- Roofs a micro servo's gears, holds their upper ends and mounts the servo. 200,000 a year; damp air.
- Datum: middle of the lower joint, x toward the lead, z up. The frame touches z = 0 around a 20.3 x 8.6 mm opening; its screws need 1.8 mm holes 23.7 mm apart.
- Case below: 20 x 8.3 mm, with a lip 18.7 x 7 mm, 0.5 mm high, which steps round the three screws, 1.15 mm from their axes.
- Output, x = 5.4: 6.88 mm wheel, z = 4.2 to 5.8; 4.5 mm flange up to 7.2; 3.98 mm journal up to 8.8, 34 N at stall. A lug on the flange, 1.2 mm wide and reaching 3.35 mm, points to +x and must stop at ±90° against 0.078 N m.
- 0.8 mm pins: x = 0.8 up to z = 7.5; x = -3.1 up to 4.5. Gear hubs end at z = 6.12 and 3.72; a 3.12 mm pinion on the first reaches 5.9. The wheels on both pins, up to 6.36 mm across, end by z = 3.5.
- 1 mm screws: (9.05, ±3.2) from above, heads at z = 4.4; (-9.05, -3.2) from below to 2.85.
- An arm sweeps above z = 9.1.

The roof follows the gears: 4.4 mm high over most of the case, a stepped boss over the tall pinion and its pin, and a turret over the output. Walls of about 0.6 mm call for nylon in our moulds, so it is moulded in PA6, with one core for the gear chamber, the output's bore and both pin sockets.

The turret tops out at z = 8.8, 0.3 mm under the arm. Its 4 mm bearing is reamed after the nylon has taken up moisture, in a jig on the pin sockets. The 34 N on 4 x 1.3 mm makes 6.5 MPa. The collar round it ends 0.1 mm above the flange and keeps the output from lifting.

Two shoulders inside the turret catch the lug. They take 27 N on about 1.1 mm², or 25 MPa. Flutes make way for the front screw heads and leave the turret wall only about 0.34 mm thick there, its weak spot. The ears are 0.8 mm thick.

The model, in CadQuery:

```python
"""Gear cover."""

from math import radians, tan
import cadquery as cq

LENGTH, WIDTH, CORNER = 20, 8.3, 0.7
BOTTOM_H, MIDDLE_H, COVER_H = 6.5, 8, 4.4
DRAFT, EDGE, BLEND, TURRET_BLEND = 0.5, 0.25, 0.15, 0.3
WALL = 0.6
INNER_R = 0.2
ROOM_R = 0.28
LEAD_IN = 0.1
EAR_SPAN, EAR_T, EAR_HOLE, EAR_PITCH = 27.5, 0.8, 1.8, 23.7
DIMPLE_D, DIMPLE_H, DIMPLE_AT = 1.2, 0.12, (10.75, 2.2)
TURRET_D, TURRET_H, FLUTE_D = 8.6, 4.4, 1.9
TURRET_BORE, TURRET_ROOF, COLLAR_D = 7.2, 0.7, 5.2
STEP_W, STEP_H, STEP_X = 4.25, 2.4, 0.7
STEP_BORE = 3.35
CAP_W, CAP_H, CAP_X = 2.2, 3.7, 0.2
BUTTON_D, BUTTON_H = 1.8, 0.8
HEAD_D = 1.6
HEAD_H = 0.55
SCREW_X = 9.05
SCREW_Y = 3.2
FRONT_SCREWS = [(SCREW_X, -SCREW_Y), (SCREW_X, SCREW_Y)]
REAR_SCREW = (-SCREW_X, -SCREW_Y)
COVER_SCREWS = [*FRONT_SCREWS, REAR_SCREW]
SEAT_H = 0.35
PILOT_D, PILOT_L, CLEAR_D, BOSS_R = 0.8, 3.4, 1.1, 1.1
BASE_Z = HEAD_H - SEAT_H
MIDDLE_Z = BASE_Z + BOTTOM_H
DECK_Z = MIDDLE_Z + MIDDLE_H
ROOF_Z = DECK_Z + COVER_H
# module, pinion, wheel, face
STAGES = [
    (0.15, 11, 32, 0.5),
    (0.15, 11, 41, 0.5),
    (0.15, 11, 41, 0.6),
    (0.2, 10, 29, 1.0),
    (0.2, 13, 33, 1.6),
]
CENTRES = [module * (pinion + wheel) / 2 for module, pinion, wheel, face in STAGES]
OUTPUT_X = 5.4
PIN_B_X = OUTPUT_X - CENTRES[4]
PIN_C_X = PIN_B_X - CENTRES[3]
END_PLAY = 0.1
WHEEL_Z = ROOF_Z - 0.2
BREAK = 0.05
PIN_D, PIN_SEAT, PIN_B_L, PIN_C_L = 0.8, 1.0, 8.5, 5.5
PIN_ROOM = 0.2
BEARING_D, FLANGE_D, FLANGE_H = 4, 4.5, 1.4
LUG_W, LUG_R, LUG_BLEND = 1.2, 3.35, 0.55
SHOULDER_T, SHOULDER_GAP = 1.0, 0.15
FLANGE_Z = WHEEL_Z + STAGES[4][3] + FLANGE_H
TRAVEL = 90


def lean(height):
    """What a drafted wall loses over that height."""
    return height * tan(radians(DRAFT))


def drafted(outline, z, height, radius=0):
    """The outline, set at z and raised by height, narrowing as it goes; radius rounds its far end."""
    body = cq.Workplane(origin=(0, 0, z)).placeSketch(outline).extrude(height, taper=DRAFT)
    if radius:
        body = body.faces(">Z").edges().fillet(radius)
    return body


def cylinder(points, z, d, height):
    """Round bars of that diameter on the points, from z upward."""
    return cq.Workplane(origin=(0, 0, z)).pushPoints(points).circle(d / 2).extrude(height)


def bore(x, y, z, d, depth, lead_in=LEAD_IN):
    """A hole from z upward by depth, with a chamfer at its mouth."""
    r = d / 2
    return (
        cq.Workplane("XZ", origin=(x, y, z))
        .polyline([(0, 0), (r + lead_in, 0), (r, lead_in), (r, depth), (0, depth)])
        .close()
        .revolve(360, (0, 0, 0), (0, 1, 0))
    )


def case_outline():
    return cq.Sketch().rect(LENGTH, WIDTH).vertices().fillet(CORNER).reset()


def room_outline(bosses):
    """The inside of a tier, less its screw bosses, which run into the nearest walls."""
    length, width = LENGTH - 2 * WALL, WIDTH - 2 * WALL
    off_walls = cq.selectors.BoxSelector(
        (-length / 2 + 0.01, -width / 2 + 0.01, -1), (length / 2 - 0.01, width / 2 - 0.01, 1)
    )
    return (
        cq.Sketch()
        .rect(length, width)
        .push([(x + x / SCREW_X, y + y / SCREW_Y) for x, y in bosses])
        .rect(2 * BOSS_R + 2, 2 * BOSS_R + 2, mode="s")
        .reset()
        .vertices(off_walls)
        .fillet(BOSS_R)
        .reset()
        .vertices(-off_walls)
        .fillet(ROOM_R)
        .reset()
    )


def skirt(x, r):
    """The blend round the foot of a boss of that radius."""
    return (
        cq.Workplane("XZ", origin=(x, 0, COVER_H))
        .moveTo(0, BLEND)
        .lineTo(0, 0)
        .lineTo(r + BLEND, 0)
        .sagittaArc((r - 0.02, BLEND), 0.2 * BLEND)
        .close()
        .revolve(360, (0, 0, 0), (0, 1, 0))
    )


def turret():
    """Flush with both sides, fluted beside the front screws, and blended into the roof up to their heads."""
    top = COVER_H + TURRET_H
    outline = (
        cq.Sketch()
        .push([cq.Location((OUTPUT_X, 0, 0), (0, 0, 1), 90)])
        .circle(TURRET_D / 2)
        .reset()
        .push(FRONT_SCREWS)
        .circle(FLUTE_D / 2 - lean(COVER_H), mode="s")
        .reset()
        .rect(2 * LENGTH, WIDTH, mode="i")
        .vertices()
        .fillet(1.0)
        .reset()
    )
    body = drafted(outline, 0, top, radius=0.2).union(
        cylinder([(OUTPUT_X, 0)], COVER_H - WALL, TURRET_D + 2 * TURRET_BLEND, WALL)
    )
    roof = body.faces("|Z").faces(">Z[-2]").val()
    body = body.newObject(roof.innerWires()[0].Edges()).fillet(TURRET_BLEND)
    return body.intersect(drafted(case_outline(), 0, top + 1)).cut(
        cylinder(FRONT_SCREWS, COVER_H, HEAD_D + 2 * BREAK, HEAD_H)
    )


def flange_outline():
    """The output wheel's thrust flange, with the stop lug on +X."""
    return (
        cq.Sketch()
        .circle(FLANGE_D / 2)
        .push([(LUG_R / 2, 0)])
        .rect(LUG_R, LUG_W)
        .reset()
        .clean()
        .vertices(cq.selectors.BoxSelector((0, -LUG_W, -1), (FLANGE_D / 2, LUG_W, 1)))
        .fillet(LUG_BLEND)
        .reset()
    )


top, ceiling = COVER_H + TURRET_H, COVER_H + TURRET_H - TURRET_ROOF
cover = drafted(case_outline(), 0, COVER_H, radius=EDGE)

# Ears
ears = (
    cq.Workplane()
    .moveTo(EAR_PITCH / 2, -WIDTH / 2)
    .threePointArc((EAR_SPAN / 2, 0), (EAR_PITCH / 2, WIDTH / 2))
    .lineTo(-EAR_PITCH / 2, WIDTH / 2)
    .threePointArc((-EAR_SPAN / 2, 0), (-EAR_PITCH / 2, -WIDTH / 2))
    .close()
    .extrude(EAR_T, taper=DRAFT)
)
cover = cover.union(ears)
cover = cover.cut(cylinder([(-EAR_PITCH / 2, 0), (EAR_PITCH / 2, 0)], 0, EAR_HOLE, EAR_T))
cover = cover.cut(
    cq.Workplane().rarray(2 * DIMPLE_AT[0], 2 * DIMPLE_AT[1], 2, 2).circle(DIMPLE_D / 2).extrude(DIMPLE_H)
)
cover = cover.union(turret())

# Stepped boss over the last pinion and pin B, button over pin C
for x, width, height in ((STEP_X, STEP_W, STEP_H), (CAP_X, CAP_W, CAP_H)):
    boss = cq.Sketch().push([((x + OUTPUT_X) / 2, 0)]).slot(OUTPUT_X - x, width).reset()
    cover = cover.union(drafted(boss, COVER_H, height, radius=BLEND))
button = cq.Sketch().push([(PIN_C_X, 0)]).circle(BUTTON_D / 2).reset()
cover = cover.union(drafted(button, COVER_H, BUTTON_H, radius=EDGE))

# Blends at the feet of the button and the boss
for x, r in ((PIN_C_X, BUTTON_D / 2), (STEP_X, STEP_W / 2)):
    cover = cover.union(skirt(x, r))

# Gear chamber
cover = cover.cut(drafted(room_outline(COVER_SCREWS), 0, COVER_H - WALL, radius=INNER_R))
for x, size, height in (
    (OUTPUT_X, TURRET_BORE, ceiling),
    (PIN_B_X, STEP_BORE + 2 * lean(COVER_H), COVER_H + STEP_H - WALL),
):
    well = cq.Sketch().push([(x, 0)]).circle(size / 2).reset()
    cover = cover.cut(drafted(well, 0, height, radius=LEAD_IN))

# Bearing collar, and the two shoulders that stop the lug
collar = FLANGE_Z + END_PLAY - DECK_Z
cover = cover.union(cylinder([(OUTPUT_X, 0)], collar, COLLAR_D, ceiling - collar))
shoulder_z = collar - FLANGE_H + SHOULDER_GAP
shoulder_h = ceiling - shoulder_z
shoulders = (
    cq.Workplane(origin=(OUTPUT_X, 0, shoulder_z))
    .circle(TURRET_BORE / 2 + 0.1)
    .circle(FLANGE_D / 2 + SHOULDER_GAP)
    .extrude(shoulder_h)
)
flange = cq.Workplane(origin=(OUTPUT_X, 0, shoulder_z)).placeSketch(flange_outline()).extrude(shoulder_h)
for end in (-TRAVEL, TRAVEL):
    shoulders = shoulders.cut(flange.rotate((OUTPUT_X, 0, 0), (OUTPUT_X, 0, 1), end))
shoulders = shoulders.intersect(
    cq.Workplane(origin=(OUTPUT_X - LUG_W / 2 - SHOULDER_T, 0, shoulder_z)).box(
        SHOULDER_T, WIDTH, shoulder_h, centered=(False, True, False)
    )
)
cover = cover.union(shoulders)
cover = cover.cut(bore(OUTPUT_X, 0, collar, BEARING_D, top - collar))

# Pin sockets, a push fit
for x, mouth, length in ((PIN_B_X, COVER_H + STEP_H - WALL, PIN_B_L), (PIN_C_X, COVER_H - WALL, PIN_C_L)):
    cover = cover.cut(bore(x, 0, mouth, PIN_D, length - PIN_SEAT + PIN_ROOM - mouth))

# Screw holes
cover = cover.cut(cylinder(FRONT_SCREWS, 0, CLEAR_D, COVER_H))
cover = cover.cut(bore(*REAR_SCREW, 0, PILOT_D, PILOT_L))

result = cover
```
